Utilities seal the lower cover of this meter box with a wire. Please design the catch inside, on the box's floor, that cover and seal hold on to.

Measure from the outer back, the centre line and the floor's upper face. The floor ends 104 mm from the back. The catch is fixed to it at x ±8.5, 94 mm from the back, with 3 mm fixings. A conduit locknut, up to 78 mm across, turns on the floor about a centre 42 mm from the back.

The cover's maker asks for two openings 21 mm long: one at floor level, 105 to 108.5 mm from the back, and one 18 to 20 mm above the floor, 90.5 to 92.5 mm from the back. The seal's wire needs a 3 mm hole 10.5 mm up. It must resist prying, outdoors. 20,000 a year.

Someone may try to lever the cover off, so I choose 2 mm galvanised steel over the softer aluminium. One strip, 27 mm wide and bent twice in a progressive die, gives every face the cover asks for.

The foot is 29 mm long and reaches 111 mm from the back, past the floor's edge, with the lower slot in its overhang. The upright's rear face is at 82 mm. The locknut sweeps to 42 + 39 = 81 mm, so it still turns. A 13 mm lip at the top points forward and carries the upper slot.

Both slots leave a 2.5 mm web at the front edge and 3 mm at the sides. The seal's hole is in the middle of the upright, between foot and lip. Two rivets through the foot stop the hasp from turning.

The part in OpenSCAD (millimetres):

```openscad
// Hasp. The origin is on the centre line and the floor's upper face, at the upright's rear face, 82 mm from the box's outer back; the front is toward -y.

$fn = 96;

RIVET_HOLE = 3.3;
CORNER = 1.5;
HASP_T = 2;  // also the inside radius of its bends
HASP_W = 27;
HASP_FRONT = 111;
HASP_FOOT = 29;
HASP_H = 20;
HASP_LIP = 13;
HASP_SLOT_L = 21;
HASP_SLOT_W = 3.5;
HASP_LIP_SLOT_W = 2;
HASP_WEB = 2.5;
HASP_RIVET_X = 8.5;
HASP_RIVET_DEPTH = 94;
SEAL_HOLE = 3;
SEAL_HOLE_H = 10.5;
HASP_DEPTH = HASP_FRONT - HASP_FOOT;  // the main conduit's 2 inch locknut, up to 78 across, turns behind it
SIDES = [-1, 1];
eps = 0.01;

// One skin of the bent sheet in y and z, running out past the foot.
module skin(inset, radius) {
    offset(r = radius) offset(delta = -radius)
        translate([-2 * HASP_FOOT, inset])
            square([2 * HASP_FOOT - inset, HASP_H - 2 * inset]);
}

// The outline of a leg from above, with its free corners rounded.
module leg(length) {
    hull() {
        for (s = SIDES)
            translate([s * (HASP_W / 2 - CORNER), CORNER - length])
                circle(CORNER);
        translate([-HASP_W / 2, -HASP_T])
            square([HASP_W, HASP_T + eps]);
    }
}

// A bent strip, its width along x.
module strip() {
    intersection() {
        rotate([90, 0, 90])
            linear_extrude(HASP_W + 2, center = true)
                difference() {
                    skin(0, 2 * HASP_T);
                    skin(HASP_T, HASP_T);
                }
        union() {
            translate([0, 0, -eps])
                linear_extrude(HASP_H / 2) leg(HASP_FOOT);
            translate([0, 0, -eps])
                linear_extrude(HASP_H + 2 * eps) leg(HASP_LIP);
        }
    }
}

module slot(length, width) {
    hull()
        for (s = SIDES)
            translate([s * (length - width) / 2, 0])
                circle(width / 2);
}

difference() {
    strip();

    for (p = [[HASP_FOOT, 0, HASP_SLOT_W], [HASP_LIP, HASP_H - HASP_T, HASP_LIP_SLOT_W]])
        translate([0, HASP_WEB + p[2] / 2 - p[0], p[1] - eps])
            linear_extrude(HASP_T + 2 * eps)
                slot(HASP_SLOT_L, p[2]);

    for (s = SIDES)
        translate([s * HASP_RIVET_X, HASP_DEPTH - HASP_RIVET_DEPTH, -eps])
            cylinder(d = RIVET_HOLE, h = HASP_T + 2 * eps);

    // for the seal's wire
    translate([0, eps, SEAL_HOLE_H])
        rotate([90, 0, 0])
            cylinder(d = SEAL_HOLE, h = HASP_T + 2 * eps);
}
```
